Please draw the right-hand end of a robotic mower's touch bumper, the piece that wraps the front corner ahead of the wheel. Positions are in mm: x from the front axle (negative is forward), y to the right of the centreline, z up from the ground.

A carrier plate holds it, with its top at z 101 and 3.3 holes at (-200, 104) and (-166, 186). The plate's front edge runs through (-223, 78), (-204, 133), (-178, 189) and (-158, 203). The centre section ends at y 79, with its front at x -230 and its ledge at z 112. The shell's lower edge is at z 114. The front tyre, radius 110 about (0, 110), fills y 183 to 238 and must be covered from the front across its full width. Everything on the carrier moves back by up to 10, where buffers at y -112 and 112 stop it. A knock on this corner turns the carrier about its guide at (-126, -52) instead, until the near buffer stops it. Knocks reach 700 N, in all weathers. Yearly need: 30,000.

The tyre sets the rear limit. I end the piece at x -128, so about 20 mm separate it from the lugs at rest and 10 mm at full stroke. A knock on the corner takes the outer end further back, since it lies 290 mm from the guide and the buffer only 164: 10 x 290 / 164 = 18 mm, which leaves just 2 mm. It reaches out to y 238, level with the tyre's outer face, so the bumper touches an obstacle before the wheel does.

From y 79 the front sweeps back in one curve from x -230, in line with the centre section. The roof lies at z 112, 2 mm under the shell, and its front edge is bevelled about 5 mm. The lower edge drops toward the wheel.

Polypropylene takes repeated knocks without cracking and needs no paint, provided it is an impact copolymer stabilised against sunlight; the plain grade turns brittle in frost and sun. The roof is 2.5 mm thick and the front wall 2.5 to 3.2 mm. The piece is injection moulded as an open cap without end walls. Two posts reach the carrier and take thread-forming screws from below. They are too weak to take the knocks alone, as they must while the carrier's edge stands about 4 mm inside the front wall. Even shared equally, 700 N bends each one (8.5 mm long, section modulus 26.5 mm³) to 350 x 8.5 / 2 / 26.5 = 56 N/mm², and polypropylene yields at about 30. Ribs on the wall could reach that edge, but a 2 mm rib meets the 3 mm plate on only 6 mm², and three of them under one knock would carry 700 / 18 = 39 N/mm².

So I ask the carrier's designer to bring the edge out, before this piece is made, until it touches the wall's inner face from y 79 to y 232. At z 101 that is a smooth curve through (-226.5, 78), (-207.6, 133.7), (-183.8, 186.3) and (-161.9, 222.1), then a straight line to (-148.8, 232.4), because the slanted end of the wall takes knocks too. The edge should lean 3.4 degrees with the wall, and the plate should be at least 15 mm deep at its outer end. The wall hangs past the plate's whole thickness there, so even a stake 20 mm wide presses it on 20 x 3 = 60 mm² of edge, at 700 / 60 = 12 N/mm². This piece relies on that edge. It is pushed back against it before the screws are tightened, for which the 3.3 holes leave the 2.9 screws 0.2 mm of play. The inner face and the open back lean, which gives the mould a clean shut-off.

The part in CadQuery (millimetres):

```python
"""Bumper corner right."""

import math
import cadquery as cq

DRAFT = 0.7
PILOT_3 = 2.3
BOSS_3 = 6.4


def tan(degrees):
    return math.tan(math.radians(degrees))


BUMPER = [(-242, 0), (-239, 40), (-230, 79), (-211, 135), (-187, 188), (-165, 224)]  # the front, in plan
BUMPER_END = [(-150, 236), (-128, 238)]
BUMPER_BACK = [(-128, 200), (-150, 172), (-180, 79)]
BUMPER_TOP = 112
BUMPER_SEAM = 79
BUMPER_WALL = 2.5  # the carrier's edge is to follow the front wall's inner face
BUMPER_LOW = [(-260, 103), (-229, 98), (-170, 86), (-120, 83)]  # (x, z) of its lower edge
BUMPER_SCREWS = [(-200, 104), (-166, 186)]
CARRIER_Z = 98
CARRIER_T = 3


def post(x, y, d, z0, z1, draft=DRAFT):
    """A drafted round boss or core pin, d across at z0."""
    h = abs(z1 - z0)
    return cq.Solid.makeCone(d / 2, d / 2 - h * tan(draft), h, cq.Vector(x, y, z0), cq.Vector(0, 0, z1 - z0))


def pilot(x, y, d, z0, z1):
    """The cored hole of a thread-forming screw, open at z0."""
    return post(x, y, d + abs(z1 - z0) * tan(0.55), z0, z1, 0.55)


def drawn_in(points, depth):
    """A crease moved inward in plan; the points run clockwise as seen from above."""
    out = []
    for k, (x, y) in enumerate(points):
        x0, y0 = points[max(k - 1, 0)]
        x1, y1 = points[min(k + 1, len(points) - 1)]
        length = math.hypot(x1 - x0, y1 - y0)
        out.append((x + (y1 - y0) / length * depth, y - (x1 - x0) / length * depth))
    return out


def bumper_plan(inset, z, back=0):
    front = drawn_in([(x, -y) for x, y in BUMPER[:0:-1]] + BUMPER, inset)
    shifts = [(inset / 3, -inset), (-back, -inset), (-back, 0), (-back, 0), (-back, 0)]
    rest = [(x + dx, y + dy) for (x, y), (dx, dy) in zip(BUMPER_END + BUMPER_BACK, shifts)]
    return (
        cq.Workplane("XY", origin=(0, 0, z))
        .spline(front, parameters=[k / (len(front) - 1) for k in range(len(front))])
        .polyline(rest + [(x, -y) for x, y in rest[::-1]], includeCurrent=True)
        .close()
        .val()
    )


def under_bumper():
    profile = [*BUMPER_LOW, (-90, 83), (-90, 40), (-280, 40), (-280, 103)]
    return cq.Workplane("XZ").polyline(profile).close().extrude(280, both=True)


def bumper_body(depth):
    # the inner face and the open back lean, where the mould's halves shut
    plans = [
        bumper_plan(depth * 0.85, 78 - depth, -depth),
        bumper_plan(depth * 1.25 + 0.8, BUMPER_TOP - 5 - depth / 2, 2 - depth),
        bumper_plan(depth * 0.6 + 6, BUMPER_TOP - depth, 2.4 - depth),
    ]
    return cq.Workplane(obj=cq.Solid.makeLoft(plans, True))


def bumper_span():
    return (
        cq.Workplane("XY", origin=(-185, (BUMPER_SEAM + 260) / 2, 70))
        .rect(150, 260 - BUMPER_SEAM)
        .extrude(60, taper=0.6)
    )


def make_bumper_corner():
    foot = CARRIER_Z + CARRIER_T
    section = (
        bumper_body(0)
        .intersect(bumper_span())
        .cut(bumper_body(BUMPER_WALL))
        .cut(under_bumper())
    )
    for x, y in BUMPER_SCREWS:
        section = section.union(cq.Workplane(obj=post(x, y, BOSS_3 + 0.2, BUMPER_TOP - 1, foot)))
    for x, y in BUMPER_SCREWS:
        section = section.cut(cq.Workplane(obj=pilot(x, y, PILOT_3, foot, BUMPER_TOP - BUMPER_WALL)))
    return section


result = make_bumper_corner()
```
